The last gear of a small servo turns the user's horn and, at its lower end, an angle sensor. Heights z are in mm from the servo's underside.

- Horn: 25-tooth spline, 5.9 across, at least 3 long, top at z 29.1; M3 screw. The shop has no hob for this spline.
- Load: 1.57 N m, with 157 N sideways on the horn.
- Driving pinion: module 0.5, 13 teeth, 20 degrees, shifted out 0.5 module, 11 from the axis, z 15.75 to 19.
- Ball bearings: 5 bore, z 10 to 13; 6 bore, z 20.8 to 24.3. They must slide on.
- Other wheels pass 3.2 from the axis at z 13.35 to 14.15, and 3.44 at z 19 to 20.7.
- The housing has a radius of 8.1 round the gear.
- A 0.6 O-ring seals against a 6.1 bore, z 24.7 to 25.4.
- The sensor's plastic shaft, z 6.8 to 9.7, has a 2.98 hole with a flat 1.0 from centre, and may have no play.
- 5,000 a year.

Making wheel, shaft and spline in one piece leaves no joint to slip at 1.57 N m. Since the spline can't be hobbed, the blank is metal injection moulded in 16MnCr5 with the spline and the key's flat in it. The 31 wheel teeth are hobbed afterwards, and the part is case-hardened and nickel plated.

The wheel is shifted in by half a module to suit the pinion. Its tip radius is 8.0 mm, only 0.1 mm from the housing, so the tips are ground with the journals. These are 4.995 and 5.995 mm, so both bearings slide on.

Shoulders of 6.0 and 6.6 mm locate the bearings and clear the passing wheels by 0.2 and, at the fillet beside the gear, about 0.12 mm. The O-ring groove has a 5.1 mm root. With the M3 thread inside it, stall torque gives about 69 MPa of shear there. The moulded hole goes on below the thread to keep the walls even. The key is 0.02 mm larger than the sensor's hole, on its round and its flat.

CAD program (build123d, mm):

```python
"""Output gear."""

import math
from typing import NamedTuple
from build123d import *

LEAD_IN, SMALL_LEAD_IN = 0.3, 0.2
DRILL_POINT = 140


class Gear(NamedTuple):
    """Involute spur teeth; backlash is this gear's share, and top is taken off the tips, in modules."""
    module: float
    teeth: int
    shift: float
    backlash: float
    top: float = 0

    @property
    def pitch_r(self):
        return self.module * self.teeth / 2

    @property
    def tip_r(self):
        return self.pitch_r + self.module * (1 + self.shift - self.top)

    @property
    def root_r(self):
        return self.pitch_r - self.module * (1.25 - self.shift)

    def half_tooth(self, r):
        """Half the angle that a tooth takes at radius r."""
        a = math.radians(PRESSURE_ANGLE)
        b = math.acos(min(1, self.pitch_r * math.cos(a) / r))
        thick = self.module * (math.pi / 2 + 2 * self.shift * math.tan(a)) - self.backlash
        return math.degrees(thick / 2 / self.pitch_r + math.tan(a) - a - math.tan(b) + b)


PRESSURE_ANGLE, SHIFT = 20, 0.5
SLOW_LASH = 0.015
OUTPUT_WHEEL = Gear(0.5, 31, -SHIFT, SLOW_LASH)
FIRST_FACE, SECOND_FACE, THIRD_FACE, OUTPUT_FACE = 0.8, 1.2, 1.7, 3
TOOTH_BREAK = 0.1
FIRST_Z = 13.35
END_PLAY = 0.05
WHEEL_GAP = 0.2
OUTPUT_GAP = 0.25
SECOND_Z = FIRST_Z + FIRST_FACE + WHEEL_GAP
THIRD_PINION_Z = SECOND_Z + SECOND_FACE + WHEEL_GAP
OUTPUT_Z = THIRD_PINION_Z
THIRD_Z = OUTPUT_Z + OUTPUT_FACE + OUTPUT_GAP
TRAIN_TOP = THIRD_Z + THIRD_FACE
SPLINE_TEETH, SPLINE_D, SPLINE_ROOT_D = 25, 5.9, 5.2  # the 25T servo spline
SPLINE_Z, SHAFT_TOP = 25.6, 29.1
SPLINE_TIP, SPLINE_FOOT = 2.4, 12.4  # degrees that a tooth takes at its tip and at its foot
SPLINE_BREAK, SPLINE_DROP, HORN_SINK = 0.45, 0.2, 0.15  # the flat chamfer of the tooth ends, and the countersink
HORN_D, HORN_CORE = 3, 2.5  # M3 horn screw
HORN_THREAD, HORN_DRILLED = 5, 6.5
CORED_D, CORED_L = 2.2, 9.5  # the moulded hole goes on to the wheel, to keep the walls even
UPPER_SHOULDER_D, LOWER_SHOULDER_D, WHEEL_ROOT_R = 6.6, 6, 0.5
KEY_D, KEY_FLAT, KEY_Z, KEY_TOP, KEY_GRIP = 3, 1, 7.2, 9.8, 0.02  # the flatted end, ground so that the sensor's plastic shaft grips both its round and its flat without lash
UPPER_BORE = 6
UPPER_Z = TRAIN_TOP + 2 * END_PLAY
LOWER_BORE = 5
LOWER_W = 3
LOWER_Z = 10
JOURNAL_PLAY = 0.005
UPPER_JOURNAL_D = UPPER_BORE - JOURNAL_PLAY
LOWER_JOURNAL_D = LOWER_BORE - JOURNAL_PLAY
SEAL_ROOT_D = 5.1
SEAL_Z = 24.55
SEAL_W = 0.8
DOWN = (Align.CENTER, Align.CENTER, Align.MAX)


def level(z):
    return Plane.XY.offset(z)


def polar(r, degrees):
    return r * math.cos(math.radians(degrees)), r * math.sin(math.radians(degrees))


def point_height(d):
    return d / 2 / math.tan(math.radians(DRILL_POINT / 2))


def section(*points):
    """Half a section through the z axis, from (radius, z) points."""
    with BuildSketch(Plane.XZ) as sketch:
        Polygon(*points, align=None)
    return sketch.sketch


def tapped_hole(d, core, thread, drilled, sink):
    """A blind tapped hole with its countersink and drill point, down from z = 0."""
    with BuildPart() as hole:
        revolve(section((0, 0), (d / 2 + sink, 0), (d / 2, -sink), (d / 2, -thread), (core / 2, -thread), (core / 2, -drilled), (0, -drilled - point_height(core))), Axis.Z)
    return hole.part


def tooth_gaps(gear):
    """All the gaps of a gear, with round roots; a tooth stands on +x."""
    pitch = 360 / gear.teeth
    foot, tip = gear.root_r + gear.module / 4, gear.tip_r + 0.02
    start = max(foot, gear.pitch_r * math.cos(math.radians(PRESSURE_ANGLE)))
    near = [polar(r, gear.half_tooth(r)) for r in (foot, start, (3 * start + 2 * tip) / 5, tip)]
    far = [polar(r, pitch - gear.half_tooth(r)) for r in (foot, start, (3 * start + 2 * tip) / 5, tip)]
    with BuildSketch() as gap:
        with BuildLine():
            ThreePointArc(near[0], polar(gear.root_r, pitch / 2), far[0])
            for flank in (near, far):
                if start > foot:
                    Line(flank[0], flank[1])
                ThreePointArc(*flank[1:])
            Polyline(near[-1], polar(tip + gear.module, pitch / 2), far[-1])
        make_face()
    with BuildSketch() as gaps:
        with PolarLocations(0, gear.teeth):
            add(gap.sketch)
    return gaps.sketch


def spline_gaps():
    pitch, tip, root = 360 / SPLINE_TEETH, SPLINE_D / 2, SPLINE_ROOT_D / 2
    with BuildSketch(level(SPLINE_Z)) as sketch:
        with PolarLocations(0, SPLINE_TEETH):
            Polygon(polar(root, pitch - SPLINE_FOOT / 2), polar(root, SPLINE_FOOT / 2), polar(tip + 0.01, SPLINE_TIP / 2), polar(tip + 0.3, pitch / 2), polar(tip + 0.01, pitch - SPLINE_TIP / 2), align=None)
    return sketch.sketch


def output_blank():
    """Key, journals, wheel and spline, before teeth, seal groove and thread."""
    tip, wheel_top, c = OUTPUT_WHEEL.tip_r, OUTPUT_Z + OUTPUT_FACE, TOOTH_BREAK
    key, lower, upper, spline, shoulder_z = KEY_D / 2, LOWER_JOURNAL_D / 2, UPPER_JOURNAL_D / 2, SPLINE_D / 2, LOWER_Z + LOWER_W
    with BuildPart() as gear:
        revolve(section((0, KEY_Z), (key - LEAD_IN, KEY_Z), (key, KEY_Z + LEAD_IN), (key, LOWER_Z), (lower - LEAD_IN, LOWER_Z), (lower, LOWER_Z + LEAD_IN), (lower, shoulder_z),
                        (LOWER_SHOULDER_D / 2, shoulder_z), (LOWER_SHOULDER_D / 2, OUTPUT_Z), (tip - c, OUTPUT_Z), (tip, OUTPUT_Z + c), (tip, wheel_top - c), (tip - c, wheel_top),
                        (UPPER_SHOULDER_D / 2, wheel_top), (UPPER_SHOULDER_D / 2, UPPER_Z), (upper, UPPER_Z), (upper, SEAL_Z - SMALL_LEAD_IN), (spline, SEAL_Z),
                        (spline, SHAFT_TOP - SPLINE_DROP), (spline - SPLINE_BREAK, SHAFT_TOP), (0, SHAFT_TOP)), Axis.Z)
        fillet([e for e in gear.edges().filter_by(GeomType.CIRCLE).filter_by_position(Axis.Z, OUTPUT_Z, wheel_top) if e.radius < OUTPUT_WHEEL.root_r], WHEEL_ROOT_R)
        extrude(spline_gaps(), SHAFT_TOP - SPLINE_Z, dir=(0, 0, 1), mode=Mode.SUBTRACT)
        with Locations((0, 0, SHAFT_TOP)):
            Cylinder(CORED_D / 2, CORED_L, align=DOWN, mode=Mode.SUBTRACT)
        with Locations((KEY_FLAT + KEY_GRIP, 0, KEY_Z)):
            Box(KEY_D, KEY_D, KEY_TOP - KEY_Z, align=(Align.MIN, Align.CENTER, Align.MIN), mode=Mode.SUBTRACT)
    return gear.part


with BuildPart() as gear:
    add(output_blank())
    extrude(tooth_gaps(OUTPUT_WHEEL).moved(Pos(0, 0, OUTPUT_Z)), OUTPUT_FACE, mode=Mode.SUBTRACT)
    revolve(section((SEAL_ROOT_D / 2, SEAL_Z), (UPPER_BORE, SEAL_Z), (UPPER_BORE, SEAL_Z + SEAL_W), (SEAL_ROOT_D / 2, SEAL_Z + SEAL_W)), Axis.Z, mode=Mode.SUBTRACT)
    with Locations((0, 0, SHAFT_TOP)):
        add(tapped_hole(HORN_D, HORN_CORE, HORN_THREAD, HORN_DRILLED, HORN_SINK), mode=Mode.SUBTRACT)

result = gear.part
```
